- Job: base of a counter-top robot arm; carries its first joint and lets the supply in.
- Datum: underside z = 0, on the arm's axis.
- Below: steel plate with four M8 threads on a 144 mm circle at 45°, and two 6 mm pins on that circle at 90° and 270°, standing 6 mm proud.
- Above: the joint's 98 g6 spigot, 13 mm long, shoulder at z = 58. It has twelve M4 threads 6.4 mm below the shoulder, evenly spaced from 15°, and a notch for a 5 mm pin at 0°. A 12 mm wide cover band, 113 mm across, hides them. An O-ring of 1 mm cord lies round the spigot under the shoulder, and needs a 1.4 mm chamfer at the foot's mouth.
- Side, at 0°, z = 32: power socket, M20 × 1.5, 22 mm hexagon.
- Inside: an M4 earth screw and an M4 cable clip.
- Load: 204 N m tilting or twisting.
- Room: a patch 190 mm across.
- Wet kitchen, IP54. 600 a year.

The foot is a cup on a broad flange, a shape that leaves a gravity die without side cores. Its hollow narrows from 93 to 90 mm toward the floor as draft. A356 is cast, then turned, drilled and painted. The bore and its mouth, the holes, the underside and the top of the earth boss are masked, as paint would spoil the fit and insulate the earth terminal.

The 144 mm screw circle and 14 mm counterbores reach out to 158 mm, so the flange is 166 mm across. It is 18 mm thick, with 11 mm under each head. At 204 N m the worst screw sees 2 × 204 / (4 × 0.072) = 1.4 kN, little for an M8.

The neck is 112 mm across, about level with the cover band. A 26 mm flat for the socket fits between the flange top at z = 18 and the band's seat at z = 46, and leaves at least 8 mm of wall for the thread. The bore is H7, so the radial screws have only hundredths to close. Two bosses on the 6 mm floor keep the blind M4 holes from breaking through.

CAD program (CadQuery, mm):

```python
"""Foot."""

import math
import cadquery as cq

FOOT_HEIGHT = 58
LEAD = 0.5  # lead-in chamfer
PITCH = {2.5: 0.45, 3: 0.5, 4: 0.7, 5: 0.8, 6: 1, 8: 1.25}
CLEARANCE = {2.5: 2.9, 3: 3.4, 4: 4.5, 6: 6.6, 8: 9}
SUNK_HEAD = 2.24  # ISO 10642: head over thread


class WIDE:
    r, bore, spigot, band, ring = 56, 49, 13, 12, 6.5
    screw, count, pin = 4, 12, 5


PIN_PRESS = 0.02  # off the diameter of the m6 pin's reamed hole
BAND = 1
HEAD_SINK = 0.1
CORD_SEAT = 1.4
FOOT_R, FOOT_FLANGE, FOOT_FLARE, FOOT_FLOOR = 83, 18, 64, 6
FOOT_CIRCLE, FOOT_SEAT, FOOT_COUNTERBORE = 72, 11, 14
FOOT_PIN, FOOT_PIN_DEPTH = 6, 8
SOCKET_Z, SOCKET_FACE, SOCKET_SPOT, SOCKET_THREAD = 32, 54.5, 26, (20, 1.5)  # M17 power panel socket; the plug on its leads passes the thread's core
EARTH_AT, EARTH_TOP, EARTH_THREAD = (0, -28), 14, 8.5
CLIP_AT = (24, 9)
CLIP_TOP = 22


def circle_of(r, count, turn=0.0):
    angles = [math.radians(turn + 360 * k / count) for k in range(count)]
    return [(r * math.cos(a), r * math.sin(a)) for a in angles]


def tapped(body, places, d, depth):
    """Blind threads, down from each place, with the tap drill's run-out."""
    for place in places:
        top = cq.Workplane("XY", origin=place)
        body = body.cut(top.circle(d / 2).extrude(-depth))
        body = body.cut(top.circle((d - PITCH[d]) / 2).extrude(-(depth + 2 * PITCH[d])))
    return body


def socket_holes(body, c, mouth):
    head, hole = SUNK_HEAD * c.screw / 2 + HEAD_SINK, CLEARANCE[c.screw] / 2
    sunk, z = c.r - BAND - HEAD_SINK, mouth - c.ring
    depth = c.r - c.bore
    screw = (
        cq.Workplane("XZ", origin=(sunk + HEAD_SINK + 0.1, 0, z))
        .polyline([(0, 0), (0, head + 0.1), (hole - head - 0.1, hole), (-depth, hole), (-depth, 0)])
        .close()
        .revolve(360, (0, 0), (1, 0))
    )
    for k in range(c.count):
        body = body.cut(screw.rotate((0, 0, 0), (0, 0, 1), 360 * (k + 0.5) / c.count))
    pin = cq.Workplane("YZ", origin=(sunk + BAND, 0, z)).circle((c.pin - PIN_PRESS) / 2).extrude(-(depth + 1))
    return body.cut(pin)


FOOT_BOSSES = [(*EARTH_AT, EARTH_TOP), (*CLIP_AT, CLIP_TOP)]
FOOT_NECK = (WIDE.r, FOOT_HEIGHT - WIDE.band - 4)
FOOT_SWEEP = ((FOOT_NECK[1] - FOOT_FLANGE) ** 2 + (FOOT_FLARE - WIDE.r) ** 2) / (2 * (FOOT_FLARE - WIDE.r))


def foot_profile():
    seat, floor = FOOT_HEIGHT - WIDE.band, FOOT_HEIGHT - WIDE.spigot - 1
    return (
        cq.Workplane("XZ")
        .moveTo(0, 0)
        .lineTo(FOOT_R - LEAD, 0)
        .lineTo(FOOT_R, LEAD)
        .lineTo(FOOT_R, FOOT_FLANGE - 1.5)
        .lineTo(FOOT_R - 1.5, FOOT_FLANGE)
        .lineTo(FOOT_FLARE, FOOT_FLANGE)
        .radiusArc(FOOT_NECK, FOOT_SWEEP)
        .lineTo(WIDE.r, seat)
        .lineTo(WIDE.r - BAND, seat)
        .lineTo(WIDE.r - BAND, FOOT_HEIGHT)
        .lineTo(WIDE.bore + CORD_SEAT, FOOT_HEIGHT)
        .lineTo(WIDE.bore, FOOT_HEIGHT - CORD_SEAT)
        .lineTo(WIDE.bore, floor)
        .lineTo(WIDE.bore - 2.5, floor)
        .lineTo(WIDE.bore - 4, FOOT_FLOOR)
        .lineTo(0, FOOT_FLOOR)
        .close()
    )


part = (
    foot_profile()
    .revolve(360, (0, 0), (0, 1))
    .rotate((0, 0, 0), (0, 0, 1), 180)
    .edges(cq.selectors.NearestToPointSelector((0, 0, FOOT_FLOOR)))
    .fillet(4)
)
for x, y, top in FOOT_BOSSES:
    height = top - FOOT_FLOOR
    boss = cq.Solid.makeCone(6 + height / 8, 6, height, cq.Vector(x, y, FOOT_FLOOR))
    part = part.union(cq.Workplane(obj=boss))
part = tapped(part, FOOT_BOSSES, 4, EARTH_THREAD)

part = (
    part.copyWorkplane(cq.Workplane("XY", origin=(0, 0, FOOT_FLANGE)))
    .pushPoints(circle_of(FOOT_CIRCLE, 4, 45))
    .cboreHole(CLEARANCE[8], FOOT_COUNTERBORE, FOOT_FLANGE - FOOT_SEAT)
)
part = part.cut(
    cq.Workplane("XY")
    .pushPoints(circle_of(FOOT_CIRCLE, 2, 90))
    .circle((FOOT_PIN + 0.1) / 2)
    .extrude(FOOT_PIN_DEPTH)
)

port = cq.Workplane("YZ", origin=(SOCKET_FACE, 0, SOCKET_Z))
part = part.cut(port.circle(SOCKET_SPOT / 2).extrude(15))
part = part.cut(port.circle(SOCKET_THREAD[0] / 2).extrude(-14))
part = socket_holes(part, WIDE, FOOT_HEIGHT)

result = part
```
